In a robot's wrist this short shaft carries a mitre gear on one end and a spur pinion on the other, with up to 42 N m at about 2,900 rpm, in both directions. Lengths count from the point where the mitre gears' axes meet. The mitre gear has a 42 mm bore from 33 to 52 mm and a locating face 50 mm across at its back; its teeth push at a mean radius of 31.5 mm. Two ball bearings, 20 x 42 x 12 mm, start at 92 and 118 mm, with a 14 mm spacer between their inner rings. The pinion, 20 mm wide with a 19.98 mm bore, follows at 130 mm. Both gears have keyways for 6 x 6 x 16 mm keys. Everything runs in grease. The yearly number is 1,500.

The mitre gear overhangs its bearings, so bending decides. Its teeth push with 42 / 0.0315 = 1,330 N, 66 mm from the middle of the first bearing. That is about 89 N m, or 113 MPa in the 20 mm seat. Tempered 42CrMo4 bears this at every turn, and the shaft is turned from bar with its seats ground.

- **Gear seat:** 42.02 mm, for a light shrink fit. The gear's back rests on a 50 mm collar, 6 mm long.
- **Neck:** 26 mm from 58 to 92 mm. It ends in the shoulder for the first bearing.
- **Long seat:** 20 mm from 92 to 149 mm, slightly oversize so that the inner rings sit tight. It stops 1 mm short of the pinion's face, so a screw and washer in the M8 end thread clamp pinion, bearings and spacer against the shoulder.

Each gear seat has a milled key seat, as a safeguard behind the shrink fit.

CAD program (FreeCAD, mm):

```python
"""J5 cross shaft."""

import math

import FreeCAD as App
import Part
from FreeCAD import Vector

LEAD_IN = 0.5
PITCH = {3: 0.5, 4: 0.7, 5: 0.8, 6: 1, 8: 1.25, 10: 1.5, 12: 1.75, 16: 2, 20: 2.5}
KEY_6 = (6, 16, 3.5, 2.8)  # width, length, sunk, room; DIN 6885 A: depth in the shaft and in the hub


def k5(d):
    """A ground shaft on which a bearing's inner ring is tight; the ring's own undersize is counted in."""
    return round(d + 0.0055 + 0.0013 * math.sqrt(d), 3)


def n5(d):
    """A wide ground shaft onto which a stock gear is shrunk lightly."""
    return round(d + 0.0036 * math.sqrt(d), 3)


J5_SHIFT = 37  # the places of the bearings and the pinion count from a point so far beyond the apex
LARGE_FRONT, LARGE_BACK, LARGE_BORE = 33, 52, 42  # front and back from the cone's apex
CARTRIDGE_END = 93
LARGE_KEY_AT = 43
GEAR_KEY_AT = CARTRIDGE_END + 9.5
SHAFT_END = CARTRIDGE_END + J5_SHIFT + 19
OUTSIDE = (
    (n5(LARGE_BORE), LARGE_FRONT, LARGE_BACK),
    (50, 52, 58),
    (26, 58, 55 + J5_SHIFT),
    (k5(20), 55 + J5_SHIFT, SHAFT_END),
)


def barrel(outline):
    """An outline of (radius, level) corners revolved about the z axis."""
    points = [Vector(r, 0, z) for r, z in outline]
    face = Part.Face(Part.makePolygon(points + points[:1]))
    return face.revolve(Vector(0, 0, 0), Vector(0, 0, 1), 360)


def tap_drill(d):
    return round(d - PITCH[d] + 0.01, 1)


def drill_point(d):
    return d / 2 / math.tan(math.radians(59))


def tapped(d, depth, level):
    """What the drill and the tap take out, downward from that level."""
    core, deep = tap_drill(d), depth + 3 * PITCH[d]
    return barrel((
        (0, level + 1),
        (d / 2, level + 1),
        (d / 2, level - depth),
        (core / 2, level - depth),
        (core / 2, level - deep),
        (0, level - deep - drill_point(core)),
    ))


def stepped(steps):
    """The (radius, z) line along steps of (diameter, from, to), with a lead-in at each free edge."""
    line = []
    for before, (d, start, end), after in zip((None, *steps), steps, (*steps[1:], None)):
        r = d / 2
        if before and before[0] > d:
            line.append((r, start))
        else:
            line += [(r - LEAD_IN, start), (r, start + LEAD_IN)]
        if after and after[0] > d:
            line.append((r, end))
        else:
            line += [(r, end - LEAD_IN), (r - LEAD_IN, end)]
    return line


def key_shape(key, d, z):
    """A parallel key as it lies in a shaft of that diameter, on the +x side."""
    width, length, sunk, room = key
    x, r = d / 2 - sunk, width / 2
    low, high = z - length / 2, z + length / 2
    a, b = Vector(x, r, low + r), Vector(x, r, high - r)
    c, e = Vector(x, -r, high - r), Vector(x, -r, low + r)
    outline = Part.Wire([
        Part.LineSegment(a, b).toShape(),
        Part.Arc(b, Vector(x, 0, high), c).toShape(),
        Part.LineSegment(c, e).toShape(),
        Part.Arc(e, Vector(x, 0, low), a).toShape(),
    ])
    return Part.Face(outline).extrude(Vector(sunk + room - 0.3, 0, 0))


shaft = barrel([(0, LARGE_FRONT), *stepped(OUTSIDE), (0, SHAFT_END)])
shaft = shaft.cut(key_shape(KEY_6, LARGE_BORE, LARGE_KEY_AT))
shaft = shaft.cut(key_shape(KEY_6, 20, GEAR_KEY_AT + J5_SHIFT))
shaft = shaft.cut(tapped(8, 17, SHAFT_END))

result = shaft
Part.show(result)
```
